- Keeps two ball bearings apart on a small roller spindle, and should stiffen the spindle between them.
- Spindle: 8 mm diameter.
- Bearings: inner rings 10.6 mm outside diameter, with seals directly around them. Facing sides are 33 mm apart.
- An M5 nut clamps the whole stack with about 2 kN.
- Around it, stationary: springs and rings in the housing leave a 12.9 mm opening.
- The roller may move only a few thousandths of a millimetre under a 50 N side load, so the stack must not bend the spindle when clamped.
- Sealed space, lightly oiled.
- Quantity: 1,200 a year.

Stiffness grows with the fourth power of diameter, so the tube should be as thick as the opening allows. At 12 mm it clears the stationary rings by 0.45 mm all round. Clamped tight, tube and spindle act together, about (12/8)⁴ = 5 times as stiff as the bare spindle.

A 12 mm end would rub on the bearing seals. The last 0.4 mm at each end is therefore turned down to 10.6 mm and touches the inner ring only. The 2 kN clamp gives about 53 MPa on that narrow ring, which free-cutting steel carries easily.

The tube is turned from bar with an 8.03 mm bore that slides over the spindle. Its ends are then ground to 33 mm, because ends out of parallel would bend the spindle as the nut is tightened.

The model, in FreeCAD:

```python
"""Spindle spacer."""

import FreeCAD as App
import Part
from FreeCAD import Vector

SLIP = 0.03
BODY_L = 43
JOURNAL_D = 8
BEARING_W = 5
INNER_D = 10.6
SPACER_D, SPACER_L = 12, BODY_L - 2 * BEARING_W
BOSS_L = 0.4


def round_step(d, z0, z1):
    return Part.makeCylinder(d / 2, z1 - z0, Vector(0, 0, z0))


tube = round_step(INNER_D, 0, SPACER_L)
tube = tube.fuse(round_step(SPACER_D, BOSS_L, SPACER_L - BOSS_L))
tube = tube.cut(round_step(JOURNAL_D + SLIP, -1, SPACER_L + 1))

result = tube.removeSplitter()
Part.show(result)
```
